Under the knob of a glass lid we want a base that spreads the knob's load on the glass and lifts it to give the fingers room.

Datum: the lid's axis and the base's own lower edge. The edge presses a soft ring onto the glass; the steel itself must stay off the glass, which falls away gently on a 160 mm radius. On top stands the knob: its floor is flat for 22 mm across, and it widens to 53 mm, where its underside is about 15 mm above that floor. Fingers need at least 18 mm below that edge.

An M5 screw on the axis clamps everything with about 200 N. The knob gets pushed sideways, so the base should resist rocking by 2.5 N m. A steam vent's flange begins 70 mm from the axis.

Steam, washing, visible from all sides. 50,000 a year.

Rocking sets the width. A ring clamped with force F on radius r starts to lift at one side at about F·r/2. With 200 N and 33 mm that is 3.3 N m, so the edge is 66 mm across. It stays 37 mm short of the vent. The clamp force is an estimate, to be tested.

Finger room sets the height. The base is a cone, 11 mm high, from a flat top 24 mm across, which seats the knob, down to the edge. Below the knob's 53 mm rim the cone has dropped to about 5 mm, which leaves 21 mm for the fingers.

The last 2 mm turn down, to form a corner that holds the soft ring in place. The screw passes through a 5.5 mm hole.

It is stainless 304, 0.6 mm thick: blanked, drawn in one step, since the cone opens toward the punch, then pierced and polished.

The model, in FreeCAD:

```python
"""Knob base."""

import FreeCAD as App
import Part
from FreeCAD import Vector

BASE_D, BASE_H, BASE_T, BASE_EDGE, BASE_BEND = 66, 11, 0.6, 2, 1.8
WAIST_D = 25
M5_HOLE = 5.5
BASE = [(0, BASE_H), (WAIST_D / 2, BASE_H), (BASE_D / 2, BASE_EDGE), (BASE_D / 2, 0)]

points = [Vector(x, 0, z) for x, z in BASE + [(0, 0), BASE[0]]]
profile = Part.Face(Part.makePolygon(points))
base = profile.revolve(Vector(0, 0, 0), Vector(0, 0, 1), 360)

bends = [
    e
    for e in base.Edges
    if isinstance(e.Curve, Part.Circle) and e.Curve.Center.z > BASE_EDGE / 2
]
base = base.makeFillet(BASE_BEND, bends)

bottom = min(base.Faces, key=lambda f: f.CenterOfMass.z)
base = base.makeThickness([bottom], -BASE_T, 1e-4)

base = base.cut(Part.makeCylinder(M5_HOLE / 2, BASE_H + 2, Vector(0, 0, -1)))

result = base
Part.show(result)
```
